The face of a toy truck, a chromed-looking radiator grille with its bumper, goes on the front of the bonnet. Sizes are x from the centre plane, y rearward and z up, with the toy standing as a robot; on the truck the bonnet's nose is tipped up 18° from there, which puts the bumper's lower edge foremost. The bonnet's front wall is 1.4 mm thick, 43 mm wide and stands at y -14.2 from z 116 to 138, leaning back 0.6° as it rises. It has 2.7 mm holes at x ±8, z 121.5 and 132, and its back can be reached during assembly. Below the wall there is nothing to fix to. This is what hits the furniture first, at 0.3 m/s with 425 g behind it, many times an hour, and it must also survive falls from a table. One a toy, 100,000 a year.

Grille and bumper are one moulding, because the bumper has no wall of its own to sit on. Silver-coloured ABS gives the metal look without plating. A bump brings only 0.5 x 0.425 x 0.3² = 0.02 J, so a bumper 1.6 mm thick should be enough for that: struck on its lower edge, 14.6 mm below the grille, it gives 1.1 mm under 35 N, at about 28 MPa. But it bends most right where its front meets the grille's underside. A sharp inside corner can double the stress there, and repeated bumps could crack it, so the corner has a radius of 0.8 mm, half the bumper's thickness. The front above the bumper has to bear the bump too. A slot under each panel would thin it to 0.9 mm over 33 of its 42 mm, and there the same 35 N would bring about 50 MPa, while ABS yields at some 40. So there are no slots under the panels; the full 1.8 mm brings that down to about 22 MPa. Falls need a test. The bumper bows back toward its ends.

The grille is a shallow box, 42 mm wide, with 1.3 mm sides that lean 6°. Its front is 1.8 mm thick, because two panels of eight upright slots are sunk 0.9 mm into it and should leave as much again behind them. A badge plate stands between the panels.

Four 2.5 mm studs pass the bonnet's wall and are melted over behind it. That holds against bumps and shows nothing in front, and it saves four screws. The mould opens front to back, with its parting along the back of the bumper. Two things let it do so cleanly. If the underside of the grille's lower wall leaned 6° like the sides all the way back, it would drop behind the bumper and hook 0.12 mm under the rear half of the mould; there it rises 1° toward the rear instead, which takes less than 0.2 mm off the wall. The slots and sunk panels have 1° of draft, because straight walls would hold the part in the front half.

The part in FreeCAD (millimetres):

```python
"""Grille."""

import FreeCAD as App
import Part
from FreeCAD import Vector
from math import atan2, cos, degrees, dist, radians, sin, tan

WALL = 1.4
THIN = 1.2
DRAFT = 1
RIB_DRAFT = 0.6
STUD_PROUD, STAKE_D, STAKE_H, STAKE_SLOPE = 1.7, 1.7, 0.65, 13  # a stud and its heat-staked head, in diameters; degrees
LEAD = 0.3  # lead-in chamfers
PEG = 2.5


def step(point, length, angle):
    """The point that lies a length away, at an angle."""
    return point[0] + length * cos(radians(angle)), point[1] + length * sin(radians(angle))


def bearing(a, b):
    """The angle of the line from a to b."""
    return degrees(atan2(b[1] - a[1], b[0] - a[0]))


BONNET_PLAN = [(21.6, -14), (27, 32)]
BONNET_LOW_Z = 116
GRILLE_X, GRILLE_Z, GRILLE_Y, GRILLE_SLOTS, GRILLE_PITCH, GRILLE_PEGS = 21, (114.5, 138.4), (-18, -16.4), 8, 2.1, [(8, 121.5), (8, 132)]
BUMPER, BUMPER_Y, BUMPER_T = [(12, 98.4), (27.7, 99.9, 1), (32.3, 115.6, 0.5), (20, 114.9)], (-16.9, -10.6), 1.6


def rect(u0, u1, v0, v1, radius=0):
    return [(u0, v0, radius), (u1, v0, radius), (u1, v1, radius), (u0, v1, radius)]


def slot(x, z0, z1, width, y):
    """A round-ended upright outline about the line from z0 to z1."""
    r = width / 2
    return Part.Wire([
        Part.Arc(Vector(x + r, y, z1), Vector(x, y, z1 + r), Vector(x - r, y, z1)).toShape(),
        Part.LineSegment(Vector(x - r, y, z1), Vector(x - r, y, z0)).toShape(),
        Part.Arc(Vector(x - r, y, z0), Vector(x, y, z0 - r), Vector(x + r, y, z0)).toShape(),
        Part.LineSegment(Vector(x + r, y, z0), Vector(x + r, y, z1)).toShape(),
    ])


def both(half):
    """An outline from its half on +u."""
    return [*half, *((-u, *rest) for u, *rest in reversed(half) if u)]


def inset(corners, by):
    """An anticlockwise outline moved inward, with its radii."""
    moved = []
    for before, here, after in zip(corners[-1:] + corners, corners, corners[1:] + corners[:1]):
        turn = (bearing(here, after) - bearing(before, here) + 180) % 360 - 180
        radius = here[2] - by * (1 if turn > 0 else -1) if here[2:] and here[2] else 0
        moved.append((*step(here, by / cos(radians(turn / 2)), bearing(before, here) + turn / 2 + 90), radius))
    return moved


def rounded(corners, y):
    """The lines and arcs of an outline in x and z, as a wire at y."""
    runs, edges = [], []
    for before, here, after in zip(corners[-1:] + corners, corners, corners[1:] + corners[:1]):
        radius, turn = here[2] if here[2:] else 0, (bearing(here, after) - bearing(before, here) + 180) % 360 - 180
        reach, crown = radius * abs(tan(radians(turn / 2))), radius / cos(radians(turn / 2)) - radius
        runs.append((step(here, reach, bearing(here, before)), step(here, crown, bearing(before, here) + turn / 2 + (90 if turn > 0 else -90)),
                     step(here, reach, bearing(here, after))))
    for (start, middle, end), following in zip(runs, runs[1:] + runs[:1]):
        if dist(start, end) > 1e-6:
            edges.append(Part.Arc(*[Vector(u, y, v) for u, v in (start, middle, end)]).toShape())
        if dist(end, following[0]) > 1e-6:
            edges.append(Part.LineSegment(Vector(end[0], y, end[1]), Vector(following[0][0], y, following[0][1])).toShape())
    return Part.Wire(edges)


def prism(start, end, corners, angle):
    """An outline carried along y from start to end, narrowing on the way by a draft angle, with flat sides and conical corners."""
    by = abs(end - start) * tan(radians(angle))
    base, tip = rounded(corners, start), rounded(inset(corners, by), end)
    faces = [Part.Face(base), Part.Face(tip)]
    faces += [f for f in Part.makeLoft([base, tip], True, True).Faces if isinstance(f.Surface, Part.Cone)]
    for a, b in zip(base.Edges, tip.Edges):
        if isinstance(a.Curve, Part.Line):
            a0, a1 = a.valueAt(a.FirstParameter), a.valueAt(a.LastParameter)
            b0, b1 = b.valueAt(b.FirstParameter), b.valueAt(b.LastParameter)
            faces.append(Part.Face(Part.makePolygon([a0, a1, b1, b0, a0])))
    return Part.Solid(Part.Shell(faces))


def bar(start, end, at, d, angle=0, lead=0):
    """A round boss or peg along y from start to end, narrowing by a draft angle, with a lead-in chamfer at its end."""
    tip = d / 2 - (end - start) * tan(radians(angle))
    body = Part.makeCone(d / 2, tip, end - lead - start, Vector(at[0], start, at[1]), Vector(0, 1, 0))
    if lead:
        body = body.fuse(Part.makeCone(tip, tip - lead, lead, Vector(at[0], end - lead, at[1]), Vector(0, 1, 0)))
    return body


def stud(root, face, at, staked, d=PEG):
    """A stud that passes through to a face: as moulded, or with the head that a hot tool melts down on that face."""
    if staked:
        return bar(root, face, at, d, RIB_DRAFT).fuse(bar(face, face + d * STAKE_H, at, STAKE_D * d, STAKE_SLOPE))
    return bar(root, face + d * STUD_PROUD, at, d, RIB_DRAFT, LEAD)


def twin(*solids):
    """Features with their mirror images on the right side."""
    return [s for solid in solids for s in (solid, solid.mirror(Vector(0, 0, 0), Vector(1, 0, 0)))]


def bowed(front, half, back):
    """What lies behind a front that bows forward in plan: y in the middle and at x = half."""
    bow = front[1] - front[0]
    r = (half**2 + bow**2) / (2 * bow)
    drum = Part.makeCylinder(r, 80, Vector(0, front[0] + r, 80))
    return drum.common(Part.makeBox(100, back + 30, 80, Vector(-50, -30, 80)))


def grille_body(t):
    rim = BONNET_PLAN[0][1] - 0.2
    outline = [*inset(rect(-GRILLE_X, GRILLE_X, GRILLE_Z[0] - 1.6, GRILLE_Z[1]), t)[:2], *inset(rect(-GRILLE_X, GRILLE_X, *GRILLE_Z, 3.4), t)[2:]]
    body = prism(rim + t, -20, outline, 6).common(bowed(GRILLE_Y, GRILLE_X, 0).translated(Vector(0, t * 1.5, 0)))
    if t:
        return body
    front = min(body.Faces, key=lambda f: f.CenterOfMass.y)
    return body.makeChamfer(0.8, [e for e in front.Edges if e.CenterOfMass.z > GRILLE_Z[0]])


def bumper_root():
    """The radius in which the bumper's front meets the grille's leaning underside; its ends lie just inside both."""
    bow = BUMPER_Y[1] - BUMPER_Y[0]
    r = (BUMPER[2][0]**2 + bow**2) / (2 * bow)
    under = GRILLE_Z[0] - 1.6 + (BONNET_PLAN[0][1] - 0.2 - BUMPER_Y[0]) * tan(radians(6))
    profile = [(r - 1, 1), (r - 1, -2), (r - 0.27, -2), (r - 0.03, 0.03, BUMPER_T / 2), (r + 0.9, 0.03), (r + 0.9, 1)]
    ring = Part.Face(rounded(profile, 0)).revolve(Vector(0, 0, 0), Vector(0, 0, 1), 360)
    lean = App.Placement(Vector(0, BUMPER_Y[0], under), App.Rotation(Vector(1, 0, 0), -6))
    ring = ring.transformed((lean * App.Placement(Vector(0, r, 0), App.Rotation())).toMatrix())
    return ring.common(prism(-10, -20, rect(0.4 - GRILLE_X, GRILLE_X - 0.4, 110, 116), DRAFT))


staked = True

bumper, face = bowed(BUMPER_Y, BUMPER[2][0], 10), bowed(GRILLE_Y, GRILLE_X, 0)
grille = grille_body(0)
# Behind the bumper the underside rises toward the rear, to free the rear half of the mould
grille = grille.cut(prism(-13, -17, rect(-15, 15, 110, GRILLE_Z[0] - 1.43), DRAFT))
blade = bumper.cut(bumper.translated(Vector(0, BUMPER_T, 0)))
grille = grille.fuse(blade.common(prism(0, -25, inset(both(BUMPER), -0.25), DRAFT))).removeSplitter()
grille = grille.fuse(bumper_root()).removeSplitter()
grille = grille.cut(grille_body(THIN))

# Two sunk panels of slats, and the badge plate between them; the front stays whole below, where it carries the bumper
slats = []
for k in range(GRILLE_SLOTS):
    line = (3.1 + k * GRILLE_PITCH, GRILLE_Z[0] + 4.4, GRILLE_Z[1] - 4.4)
    slats.append(Part.makeLoft([slot(*line, 1.1, -20), slot(*line, 1.1 - 2 * 10 * tan(radians(DRAFT)), -10)], True, True))
panel = prism(-20, -10, rect(2.2, 18.7, GRILLE_Z[0] + 3.4, GRILLE_Z[1] - 3.2, 0.8), DRAFT)
slat_floor, panel_floor = face.translated(Vector(0, 0.9, 0)), face.translated(Vector(0, 0.25, 0))
for pocket in twin(panel.cut(panel_floor), *[s.cut(slat_floor) for s in slats]):
    grille = grille.cut(pocket)
grille = grille.fuse(prism(GRILLE_Y[0] + 1, GRILLE_Y[0] - 0.5, both([(1.6, 130.4), (2.9, 133), (2.9, 136.4)]), 6))
for at in GRILLE_PEGS:
    front = BONNET_PLAN[0][1] - 0.2 + (at[1] - BONNET_LOW_Z) * tan(radians(RIB_DRAFT))
    grille = grille.multiFuse(twin(bar(GRILLE_Y[0] + 1.5, front, at, 3.7, DRAFT), stud(front, front + WALL + 0.03, at, staked)))

result = grille.removeSplitter()
Part.show(result)
```
